- What it does: slides on a steel arena floor when a 26.5 kg combat robot rocks forward or back. One design serves both ends.
- Front place: under two feet, each 8 mm wide and about 24 mm long, 80 mm apart between centres. Each has an M4 thread, 13 mm deep, in its sole. The soles are 15 mm above the floor, and the pad should clear the floor by about 5 mm.
- Rear place: on the upright back face of the tail, with M4 nuts 80 mm apart, 17 mm above the frame's lower edge. The robot sits 8° nose-up, with that edge 4.6 mm off the floor. The pad must touch before it.
- Load: 2,600 N in a hard landing, about 240 N while lifting an opponent.
- The floor has seams and gouges.
- Needed: two a year.

Polyethylene slides well on steel and survives knocks. Under the two feet, 2,600 N presses on 2 x 8 x 24 = 384 mm², or 6.8 MPa, well below what HDPE yields at. It is milled from sheet.

The pad is 104 x 34 x 10 mm. Ten millimetres leaves the 5 mm gap in front. On the tail, half the 34 mm width brings the pad's edge level with the frame's lower edge, and as the chamfer leaves the pad's edge 6 mm further back on a nose-up body, it lands first, from under 4 mm.

A 4 mm chamfer round the sliding face rides over floor seams. The two M4 countersinks, 80 mm apart, are cut 1 mm deeper than the heads need, so under the feet the plastic can wear by that much before steel touches the floor. The tail's pad wears at its lower edge instead, and after about 0.9 mm the frame's edge touches too.

The part in FreeCAD (millimetres):

```python
"""Wear pad."""

import FreeCAD as App
import Part
from FreeCAD import Vector

CLEAR = {3: 3.4, 4: 4.5, 5: 5.5, 6: 6.6, 8: 9, 10: 11}
WEAR_SIZE = (104, 34, 10)
WEAR_CHAMFER = 4
WEAR_SUNK = 1
BULKHEAD_Y = 36
BULKHEAD_T = 8
BULKHEAD_MID = BULKHEAD_Y + BULKHEAD_T / 2
SINK_D = {d: 2.24 * d for d in (4, 5)}  # ISO 10642
SIDES = (-1, 1)
DOWN = Vector(0, 0, -1)


def sunk_holes(body, d, mouths, way, depth, deeper=0):
    radius = CLEAR[d] / 2
    sink_radius = SINK_D[d] / 2 + deeper
    for mouth in mouths:
        hole = Part.makeCylinder(radius, depth, mouth, way)
        sink = Part.makeCone(sink_radius, radius, sink_radius - radius, mouth, way)
        body = body.cut(hole).cut(sink)
    return body


def slider(size, edge):
    """A plastic plate whose sliding face is on top."""
    length, width, height = size
    plate = Part.makeBox(length, width, height, Vector(-length / 2, -width / 2, 0))
    corners = [e for e in plate.Edges if e.BoundBox.ZLength > height / 2]
    plate = plate.makeFillet(6, corners)
    rim = [e for e in plate.Edges if e.BoundBox.ZMin > height - 0.01]
    return plate.makeChamfer(edge, rim)


height = WEAR_SIZE[2]
pad = slider(WEAR_SIZE, WEAR_CHAMFER)
pad = sunk_holes(pad, 4, [Vector(side * BULKHEAD_MID, 0, height) for side in SIDES], DOWN, height, WEAR_SUNK)

result = pad
Part.show(result)
```
